An oven door has a central insulating layer with a glass pane on each side of it. Beside each pane the space must be filled too, and the pane kept in place sideways. One pattern should serve front and rear. 6,000 a year.

Datum: the window's middle, x across, z up.

- Pane: 170 x 38 x 3 mm, its corners rounded to 2 mm, lying on the central layer.
- Depth from the central layer to the door's sheet: 5 mm.
- Inside of the door: 285 wide, top at z +21; the case's sill passes at z -39.
- Four ceramic spacers, 10 mm across, run through at x ±100, z +9 and x ±113, z -27.
- At the front only, two screw heads 8 mm across stand 4 mm in from the sheet at x ±32, z -30.
- Up to 200 °C at the rear. The panes must not be squeezed when things expand.

I need a thin, light insulator for 200 °C that can be cut to an outline, and ceramic fibre board meets that. Routing suits it, since the part is flat.

The board is 4 mm thick in a 5 mm space, so the screws' load goes through the spacers and not through this pad or the glass. The outline is 282 x 57 mm, from z -37 to +20.

The pocket for the pane is 172 mm wide with its floor at z -20, which leaves 1 mm beside and below the glass. I leave it open at the top: the pane ends at z +19 and the board at +20, so the same 1 mm of room above the glass leaves nothing for a bridge.

The spacers pass through 10.5 mm holes. Two 8.5 mm holes take the screw heads. They are idle in the rear copy, but they let one pattern serve both places, and the central layer still covers them.

The part in OpenSCAD (millimetres):

```openscad
// Door pad. Its pocket, open at the top, cradles a pane. The front pad takes the heads of the handle's screws, on the cool side of the central layer.
// It is drawn flat about the window's middle: y is up (the brief's z) and z is the thickness.
// The sizes that end in _Z, and the second number of each point, are heights above the table under the oven; WINDOW_Z is taken off them.

$fn = 96;

SIDES = [-1, 1];
ROUTED_R = 3.5;  // inside corners of fibre board
BOX_W = 287;
WINDOW_W = 160;
WINDOW_H = 28;
WINDOW_Z = 52;
PANE_LAP = 5;
PANE_ROOM = 1;
DOOR_PAD = 4;
PANE_W = WINDOW_W + 2 * PANE_LAP;
PANE_H = WINDOW_H + 2 * PANE_LAP;
HEEL_Z = 15;  // what passes over the sill clears it by 2
FILL_W = BOX_W - 5;
FILL_H = 57;
DOOR_SPACER_HOLE = 10.5;
HEAD_HOLE = 8.5;
HANDLE_PITCH = 64;
HANDLE_Z = 22;
HANDLE_POSTS = [for (s = SIDES) [s * HANDLE_PITCH / 2, HANDLE_Z]];
BACK_SCREWS = [for (s = SIDES) [s * 100, 61]];
EAR_SCREWS = [for (s = SIDES) [s * 113, 25]];
DOOR_HOLES = concat(BACK_SCREWS, EAR_SCREWS);  // the four ceramic spacers
opening_w = PANE_W + 2 * PANE_ROOM;
opening_h = FILL_H;
radius = ROUTED_R;
thickness = DOOR_PAD;
heads = HANDLE_POSTS;

module rounded_rectangle(w, h, r) {
    offset(r = r)
        translate([-w / 2 + r, r])
            square([w - 2 * r, h - 2 * r]);
}

module holes(points, d) {
    for (p = points)
        translate([p[0], p[1] - WINDOW_Z])
            circle(d = d);
}

linear_extrude(height = thickness)
    difference() {
        translate([-FILL_W / 2, HEEL_Z - WINDOW_Z])
            square([FILL_W, FILL_H]);
        translate([0, -min(opening_h / 2, PANE_H / 2 + PANE_ROOM)])
            rounded_rectangle(opening_w, opening_h, radius);
        holes(DOOR_HOLES, DOOR_SPACER_HOLE);
        holes(heads, HEAD_HOLE);
    }
```
